Hands lift and press this knob hundreds of times a day to work a reagent pump, at worst with 40 N either way. It also unscrews by hand for cleaning.

Z 0 is the top end of the stepped tube that carries it: M22 × 1 from Z −6 to 0. Two ribs on the tube, at ±Y, reach radius 12.15 from Z −13 to −10; use them to keep the knob from working loose. The dose ring round them has a 28.2 bore and ends at Z −7.4.

Inside, the piston's adjuster (M20 × 1, Z 1 to 4.5) moves 1 mm each way, 0.2 ml a turn. An insert locks it: a 30 mm disc with its underside at Z 7.6, a hexagon for the adjuster, and two opposite fingers, 4 wide and at most 1.2 thick, outer radius 14.65. Their barbs, radius 15.15, catch 6.5 below the disc. Locked settings should lie within 0.01 ml of each other.

8,000 a year.

Two internal threads and 8,000 pieces a year point to a PP moulding, with a core that unscrews. The load is small for the threads: 40 N over π × 22 × 6 = 415 mm² is 0.1 MPa.

The M22 thread steps down to the M20 one, and the tube's end seats on that step. From 38 mm at its foot the knob flares to 45, so fingers can lift under the edge. Twenty flutes on the shoulder give a grip for unscrewing.

A thin skirt hangs 7 mm below the foot, 26 mm across, so it passes inside the dose ring. Its bore has 36 shallow flutes that click over the tube's two ribs and hold the thread.

For the insert there are eight slots, 45° apart. Together with the hexagon's 60° they give a locked place every 15°, or 0.2 / 24 = 0.008 ml. A ring-shaped wall outside the slots ends 6.5 mm below the disc, where the barbs catch.

The model, in build123d:

```python
"""Knob. Z 0 here is its foot, at Z −6 in the brief: the tube's top end seats at 6."""

from build123d import *

CUT = Mode.SUBTRACT
KNOB_Z = 314.4
KNOB_TOP = 329
TUBE_D = 22
TUBE_THREAD = 6
ADJUSTER_D = 20
LOCK_R, LOCK_SKIRT, LOCK_FLUTES = 12.2, 7, 36  # the knob's fluted skirt clicks over two ribs on the stepped tube
FINGER_R = 14.7
FINGER_L = 6.5
FINGER_SLOTS = 8
SLOT_ARC = 17.5
INSERT_R = 15


def spin(*points, start=0, arc=360, mode=Mode.ADD):
    """Revolves an outline of (r, z) about Z; (r, z, R) rounds that corner."""
    with BuildSketch(Plane.XZ.rotated((0, 0, start))) as outline:
        Polygon(*[p[:2] for p in points], align=None)
        for p in points:
            if len(p) == 3:
                fillet(outline.vertices().sort_by_distance(p[:2])[0], p[2])
    return revolve(outline.sketch, Axis.Z, arc, mode=mode)


def ring(r0, r1, z0, z1, **how):
    return spin((r0, z0), (r1, z0), (r1, z1), (r0, z1), **how)


def flute(count, radius, low, high, start=0):
    """Round grooves about Z, whose floor runs from low to high, both (r, z)."""
    way = Vector(high[0] - low[0], 0, high[1] - low[1])
    centre = Vector(low[0], 0, low[1]) + Vector(way.Z, 0, -way.X).normalized() * radius
    with PolarLocations(0, count, start):
        add(Solid.make_cylinder(radius, way.length, Plane(centre, z_dir=way)), mode=CUT)


high, hub, roof = KNOB_TOP - KNOB_Z, TUBE_D / 2, 11.8
seat, ledge = high - 1, high - 1 - FINGER_L
with BuildPart() as knob:
    spin((17.4, 0), (19.1, 0), (19.5, 5.6, 2.5), (22.5, 7, 0.8), (22.3, 9, 3), (19.4, 14, 6), (INSERT_R + 0.1, high), (INSERT_R + 0.1, seat),
         (ADJUSTER_D / 2, seat), (ADJUSTER_D / 2, TUBE_THREAD), (hub, TUBE_THREAD), (hub, 0), (LOCK_R - 0.45, 0), (LOCK_R - 0.35, -LOCK_SKIRT), (13, -LOCK_SKIRT),
         (13.2, roof), (FINGER_R, roof), (FINGER_R + 0.05, ledge), (FINGER_R + 1.1, ledge), (FINGER_R + 1.2, roof, 0.5), (17.2, roof, 0.5))
    flute(20, 7, (22.9, 8), (17.9, 14.8), start=9)
    with Locations((0, 0, -LOCK_SKIRT / 2)), PolarLocations(LOCK_R - 1.2, LOCK_FLUTES):  # thread lock
        Cone(1.2, 1.1, LOCK_SKIRT, mode=CUT)
    for i in range(FINGER_SLOTS):  # places for the insert's fingers
        ring(13.3, FINGER_R, roof - 1, high, start=i * 360 / FINGER_SLOTS - SLOT_ARC / 2, arc=SLOT_ARC, mode=CUT)

result = knob.part
```
